Design the upper plate of a quadcopter's motor mount. It does two things: it stiffens the mount together with a lower plate 14 mm beneath it, and it guards the speed controller that lies between them. The controller is cooled by the propeller's downwash, so the air must get through.

From the motor axis, with x outward: the 14 mm square arm ends at x = -71 and has upright M3 screws at x = -101 and -77. M2.5 spacers join the two plates at (-23.5, ±13.5). The motor is up to 35 mm across, rises past this plate from below, and its outside turns. The lower plate is 33 mm wide at the controller.

We need 12,000 a year, cheap and light.

Air has to pass and a turning motor has to be cleared, so those two needs shape the plate. It is routed from 2 mm phenolic laminate, 86 by 33 mm, with an 18 mm neck on the arm.

Fourteen curved slots, seven on each side, are 3 mm wide at 6 mm pitch over the controller. A 1.6 mm rib along the middle joins the bars between them, and at least 3 mm of edge remains at each side to carry the push between arm and spacers.

The end toward the motor is scooped out to x = -24.5. A 35 mm motor stays at least 5.5 mm clear of the plate. Two ears beside the scoop reach x = -20 and hold the spacer screws in 2.9 mm holes. The arm screws get 3.4 mm holes.

CAD program (FreeCAD, mm):

```python
"""Vented plate."""

import math
import FreeCAD as App
import Part
from FreeCAD import Vector

MOTOR_R = 275  # hub centre to motor axis
SHEET = 2
ROUTED_R = 2  # corners of the outline
SLOT_W = 3  # vents
M3_HOLE = 3.4
M25_HOLE = 2.9
PIVOT_R = 45  # hub centre to pivot, on the diagonal
BOLT_PITCH = 24  # pivot to lock screw, and between the two screws at the tip
ARM_L, ARM_END = 165, 6  # ARM_END: end of the tube to its first hole
TIP_END = PIVOT_R - ARM_END + ARM_L - MOTOR_R
TIP_BOLTS = [(TIP_END - ARM_END - BOLT_PITCH, 0), (TIP_END - ARM_END, 0)]
NECK_X, NECK_HALF_W = -106, 9
FLARE_X, BAY_X, BAY_HALF_W = -72, -65, 16.5
TIP_SPACERS = [(-23.5, 13.5), (-23.5, -13.5)]
VENT_END, VENT_SCOOP = -20, -24.5  # tips of the two ears; bottom of the scoop between them
VENT_X, VENT_PITCH, VENT_R, VENT_RIB = -67.5, 6, 30, 1.6
VENT_REACH = (10, 11, 12, 13, 12, 11, 10)


def about_x(points):
    """A closed outline from its half at +y."""
    return [*points, *((x, -y) for x, y in reversed(points) if y)]


def polar(radius, angle, centre):
    return centre + Vector(radius * math.cos(math.radians(angle)), radius * math.sin(math.radians(angle)), 0)


def slot_arc(centre, start, end):
    """A round-ended slot along an arc about centre, from angle start up to angle end."""
    inner, outer = VENT_R - SLOT_W / 2, VENT_R + SLOT_W / 2
    middle = (start + end) / 2
    arcs = [
        Part.Arc(polar(outer, start, centre), polar(outer, middle, centre), polar(outer, end, centre)),
        Part.Arc(
            polar(outer, end, centre),
            polar(SLOT_W / 2, end + 90, polar(VENT_R, end, centre)),
            polar(inner, end, centre),
        ),
        Part.Arc(polar(inner, end, centre), polar(inner, middle, centre), polar(inner, start, centre)),
        Part.Arc(
            polar(inner, start, centre),
            polar(SLOT_W / 2, start - 90, polar(VENT_R, start, centre)),
            polar(outer, start, centre),
        ),
    ]
    return Part.Face(Part.Wire([arc.toShape() for arc in arcs])).extrude(Vector(0, 0, SHEET))


NECK = [(NECK_X, NECK_HALF_W), (FLARE_X, NECK_HALF_W), (BAY_X, BAY_HALF_W)]

ear = TIP_SPACERS[0][1] - 2
points = about_x([(VENT_END, ear), (VENT_END, BAY_HALF_W), *NECK[::-1]])
sides = Part.makePolygon([Vector(x, y, 0) for x, y in points])
scoop = Part.Arc(Vector(VENT_END, -ear, 0), Vector(VENT_SCOOP, 0, 0), Vector(VENT_END, ear, 0))  # clears the motor's bell
outline = Part.Wire(sides.Edges + [scoop.toShape()])
plate = Part.Face(outline).extrude(Vector(0, 0, SHEET))
plate = plate.makeFillet(ROUTED_R, [e for e in plate.Edges if e.BoundBox.ZLength > SHEET / 2])

cuts = []
for k, reach in enumerate(VENT_REACH):
    centre = Vector(VENT_X + k * VENT_PITCH + VENT_R, 0, 0)
    a0, a1 = (math.degrees(math.asin(y / VENT_R)) for y in ((VENT_RIB + SLOT_W) / 2, reach - SLOT_W / 2))
    cuts.append(slot_arc(centre, 180 - a1, 180 - a0))
    cuts.append(slot_arc(centre, 180 + a0, 180 + a1))
for x, y in TIP_BOLTS:
    cuts.append(Part.makeCylinder(M3_HOLE / 2, SHEET + 2, Vector(x, y, -1)))
for x, y in TIP_SPACERS:
    cuts.append(Part.makeCylinder(M25_HOLE / 2, SHEET + 2, Vector(x, y, -1)))

result = plate.cut(cuts)
Part.show(result)
```
